Three small blades swing freely under the disc of a robotic mower and cut by speed alone. Datum: the blade's pivot.

- The pivot is a screw with a 5 mm shoulder. The space between its head and the disc's metal seat is 0.9 mm high, and the blade must stay free in it.
- The pivot lies 85 mm from the disc's axis. The cutting circle is 220 mm across.
- A fixed guard begins at 114 mm from the axis.
- The disc turns at 3,100 rpm, in either direction.
- The blade must fold back when it hits a stone or a root, and not shatter.
- Wet grass, sand and soil; the owner replaces blades with a screwdriver.
- 30,000 a year for new machines.

A blade that cuts both ways needs two equal edges, and one that is replaced often should be a plain strip. I crop it from 0.6 mm stainless 420, which hardens to 52 HRC and resists wet grass.

- It is 35 × 18 mm. The pivot hole lies 10 mm from one end, so the other reaches 25 mm out, to the 220 mm circle. The corners pass at 110.4 mm when the blade points straight out, and at 85 + 26.6 = 111.6 mm at most, when it has swung back by 20°. That is 2.4 mm clear of the guard.
- The thickness leaves 0.3 mm of play under the screw head, and the 5.3 mm hole another 0.3 mm on the shoulder.
- Both long edges are ground at 20° after hardening, from one side only, which leaves the other face flat.
- The blade weighs about 2.6 g and pulls with 0.0026 × 0.0925 × 325² = 25 N. Across the hole that is 25 / 6.6 = 4 MPa, so blows decide its life, not the spin.

The part in build123d (millimetres):

```python
"""Blade. Ground along both edges, for either way of turning; the origin is its pivot."""

import math
from build123d import *

FINE_DRAFT = 0.6
CUT_R = 110
BLADE, BLADE_HOLE, BLADE_PIVOT_R = (35, 18, 0.6), 5.3, 85
BLADE_BEVEL = 20
BLADE_REACH = CUT_R - BLADE_PIVOT_R
CUT = Mode.SUBTRACT


def slope(degrees):
    return math.tan(math.radians(degrees))


def pin(at, d, start, end, draft=FINE_DRAFT, on=Plane.XY):
    """A round post or core pin, d across at start and narrowing toward end."""
    base = Plane(on.from_local_coords((at[0], at[1], start)), x_dir=on.x_dir, z_dir=on.z_dir * math.copysign(1, end - start))
    length = abs(end - start)
    return Solid.make_cone(d / 2, d / 2 - length * slope(draft), length, base) if draft else Solid.make_cylinder(d / 2, length, base)


long, wide, thick = BLADE
with BuildPart() as blade:
    with BuildSketch(Plane.YZ.offset(BLADE_REACH - long)):
        Trapezoid(wide, thick, BLADE_BEVEL, align=(Align.CENTER, Align.MIN))
    extrude(amount=long)
    add(pin((0, 0), BLADE_HOLE, 0, thick, 0), mode=CUT)

result = blade.part
```
